Each contact in a plug-in meter socket is a folded copper jaw whose two inner leaves grip the meter's blade. Warm copper alone can't be trusted to keep up the grip, so a separate spring presses the leaves together. Heights are from the bar on which the jaw stands.

- The leaves' outer faces are 5.0 mm apart at rest and 5.4 mm with a blade in. The leaves are 20 mm long and hang from 27 mm down to 15 mm.
- The spring should add about 50 N on each side with the blade in.
- The blade's tip comes down to 10.7 mm. A bolt's end stands up to 8.8 mm.
- The jaw's outer legs are at least 9.8 mm apart inside.
- The spring is slid on from the jaw's end. Plates 20.6 mm apart then shut it in.
- The contact may run 65 K above the air outdoors.
- Four go into each socket, which makes 240,000 a year.

Only 1.9 mm is free between the bolt's end and the blade's tip, and the spring's floor has to pass there. A strip 0.8 mm thick, at 9.6 to 10.4 mm, clears both.

From that floor two arms rise and lean inwards, so that their tips press the leaves 25 mm up. When free, the tips are 4.2 mm apart. Each arm is therefore pushed out 0.4 mm by the leaves and 0.6 mm once a blade is in. I estimate about 50 N a side from that, still to be measured. The floor then sees 50 x 15 / (19 x 0.8² / 6) = 370 MPa, which is low for hard 301 strip.

The bends have an inside radius of 3.2 mm, four thicknesses, because hard strip cracks in tight bends. The tips' corners are clipped 2.5 x 4 mm, to lead the spring onto the leaves as it slides in. Its 19 mm length leaves 0.8 mm at each end plate. The spring is stamped from strip.

The model, in CadQuery:

```python
"""Jaw spring. It lies inside the jaw and presses the two leaves together; drawn free, into the leaves by its preload."""

from math import atan2, cos, sin
import cadquery as cq

JAW_T = 1.5
JAW_GAP = 2
SPRING_T, SPRING_R, SPRING_L, SPRING_PRELOAD = 0.8, 3.2, 19, 0.4
LEAD_W, LEAD_H = 2.5, 4  # clipped corners lead the spring onto the leaves
LEAD_NOTCH = [(LEAD_W, 0), (0, LEAD_H), (-LEAD_W, 0), (0, -LEAD_H)]
SPRING_TIP = JAW_GAP / 2 + JAW_T + SPRING_T / 2 - SPRING_PRELOAD
SPRING_PATH = [(-SPRING_TIP, 25), (-4.7, 10), (4.7, 10), (SPRING_TIP, 25)]

side, tip = SPRING_L / 2, SPRING_PATH[0][1]
foot_x, foot_z = SPRING_PATH[2]
half = SPRING_T / 2
lean = atan2(foot_x - SPRING_TIP, tip - foot_z)
miter = half * (1 + sin(lean)) / cos(lean)
dx, dz = half * cos(lean), half * sin(lean)

spring = (
    cq.Workplane("XZ")
    .polyline(
        [
            (-SPRING_TIP - dx, tip + dz),
            (-foot_x - miter, foot_z - half),
            (foot_x + miter, foot_z - half),
            (SPRING_TIP + dx, tip + dz),
            (SPRING_TIP - dx, tip - dz),
            (foot_x - miter, foot_z + half),
            (-foot_x + miter, foot_z + half),
            (-SPRING_TIP + dx, tip - dz),
        ]
    )
    .close()
    .extrude(side, both=True)
)
# inside of the bends first, the strip is too thin for the outside alone
spring = spring.edges("|Y").edges(">>Z[1]").fillet(SPRING_R)
spring = spring.edges("|Y").edges("<Z").fillet(SPRING_R + SPRING_T)

for y in (-side, side):
    notch = (
        cq.Workplane("YZ", origin=(0, y, tip))
        .polyline(LEAD_NOTCH)
        .close()
        .extrude(side, both=True)
    )
    spring = spring.cut(notch)

result = spring
```
